An underwater vehicle's battery sits in an acrylic tube whose two ends each need a removable sealing ring between tube and flat cap, and the rear one is opened by hand on deck before every dive; that makes 2,000 a year. Measured from its end, the tube, 88.9 mm outside, is bored 78.8 mm for 4.5 mm, then tapers to 77 mm at 6.8 mm and stays so to 23 mm; a 2 mm locking cord lies half in a groove of the tube, 3 mm in, on a 39.4 mm radius. Two opposite notches through the wall at the tube's end, 16 mm wide and 4.5 mm deep, let the cord in and a fingertip or lever behind the ring. The cap is 88.9 mm across, with six M3 screws on an 82.6 mm circle and nuts inside that reach 27 mm from the axis. Sea water presses with 1 MPa from outside, and up to 0.07 MPa may build up inside, where the relief plug of a vent in the rear cap lets go.

I turn it from thick 6061 tube and hard anodise it, since the seals slide on and off in salt water.

Two radial O-rings, 70 × 3 mm, lie in grooves with a 72 mm root. The gap to the 77 mm bore is 2.5 mm, so they are squeezed by about 15%. Over the rings it measures 78 mm, which passes the tube's 78.8 mm mouth and its cord groove without touching. The spigot is 22 mm long, and 5.5 mm of it lies ahead of the first groove to guide the flange in straight.

Behind the grooves the spigot steps up to 78.5 mm and carries the other half of the cord's groove. From inside, 0.07 MPa pushes with 326 N, spread round the cord between the tube's notches. That could throw flange and cap at whoever draws the cord, so the vent's plug must be pulled first.

The lip is 6 mm thick, two diameters of thread for the M3 screws. A 68 × 2 mm face ring seals the cap inside the screw circle, so the threads may be wet. The 62 mm opening clears the nuts.

The model, in build123d:

```python
"""Battery flange."""

from math import cos, radians, sin
from build123d import *

POD = dict(d=88.9, bore=76.2, seat=77, length=222, throat=62, bolts=82.6, ring=72, face_ring=68, spigot=22, grooves=(-9, -14.5))
FLANGE_LIP = 6
CAP_SCREWS = 6
GROOVE_W = 4
FACE_CORD = 2
SPIGOT_PLAY = 0.15
LOCK_GROOVE = 2.2
LOCK_R = 39.4
LOCK_Z = 3
LOCK_LAND = 4.5
LOCK_LEAD = 2.3


def polar(radius, angle):
    return radius * cos(radians(angle)), radius * sin(radians(angle))


def circle_of(radius, count, start=0):
    return [polar(radius, start + 360 * k / count) for k in range(count)]


def bolt_circle(tube):
    return circle_of(tube["bolts"] / 2, CAP_SCREWS, 90)


def outline(points, plane=Plane.XY):
    """A face bounded by lines and arcs, with its corners rounded."""
    ring = [*points, points[0]]
    with BuildSketch(plane) as sketch:
        with BuildLine():
            for k, (a, b) in enumerate(zip(ring, ring[1:])):
                if len(b) == 2:
                    ThreePointArc(a[:2], b, ring[k + 2][:2])
                elif len(a) == 3:
                    Line(a[:2], b[:2])
        make_face()
        for x, y, radius in (p for p in points if len(p) == 3 and p[2]):
            fillet(sketch.vertices().sort_by_distance((x, y, 0))[0], radius)
    return sketch.sketch


def sharp(points):
    return [(x, y, 0) for x, y in points]


def half_section(profile):
    return outline(sharp(profile), Plane.XZ)


def band(inner, outer, low, high):
    """The section of a plain ring."""
    return half_section([(inner, low), (outer, low), (outer, high), (inner, high)])


def face_groove(bore, cord, z, way=-1):
    """The section of an O-ring's groove in an end face, for a quarter's squeeze."""
    middle = (bore + cord) / 2
    return band(middle - 0.7 * cord, middle + 0.7 * cord, *sorted((z, z + way * 0.75 * cord)))


def discs(spots, d, plane=Plane.XY):
    with BuildSketch(plane) as sketch:
        with Locations(*spots):
            Circle(d / 2)
    return sketch.sketch


def lock_groove(z):
    return band(LOCK_R - LOCK_GROOVE / 2, LOCK_R + LOCK_GROOVE / 2, z - LOCK_GROOVE / 2, z + LOCK_GROOVE / 2)


def seal_flange(tube):
    """The tube ends at z = 0; the spigot carries two radial O-rings, the lip a face ring."""
    rim, spigot, throat, root, end = tube["d"] / 2, tube["seat"] / 2 - SPIGOT_PLAY, tube["throat"] / 2, tube["ring"] / 2, -tube["spigot"]
    grooves = [p for z in tube["grooves"] for p in ((spigot, z + GROOVE_W / 2), (root, z + GROOVE_W / 2), (root, z - GROOVE_W / 2), (spigot, z - GROOVE_W / 2))]
    with BuildPart() as flange:
        revolve(half_section([(throat, FLANGE_LIP), (rim - 0.4, FLANGE_LIP), (rim, FLANGE_LIP - 0.4), (rim, 0), (spigot, 0), *grooves, (spigot, end + 1.5), (spigot - 0.6, end), (throat + 0.5, end), (throat, end + 0.5)]), Axis.Z)
        revolve(face_groove(tube["face_ring"], FACE_CORD, FLANGE_LIP), Axis.Z, mode=Mode.SUBTRACT)
        extrude(discs(bolt_circle(tube), 3), FLANGE_LIP, mode=Mode.SUBTRACT)
    return flange.part


root, land, spigot = POD["ring"] / 2, LOCK_R - SPIGOT_PLAY, POD["seat"] / 2 - SPIGOT_PLAY
with BuildPart() as flange:
    add(seal_flange(POD))
    revolve(half_section([(root, 0), (land, 0), (land, -LOCK_LAND), (spigot, -LOCK_LAND - LOCK_LEAD), (root, -LOCK_LAND)]), Axis.Z)
    revolve(lock_groove(-LOCK_Z), Axis.Z, mode=Mode.SUBTRACT)

result = flange.part
```
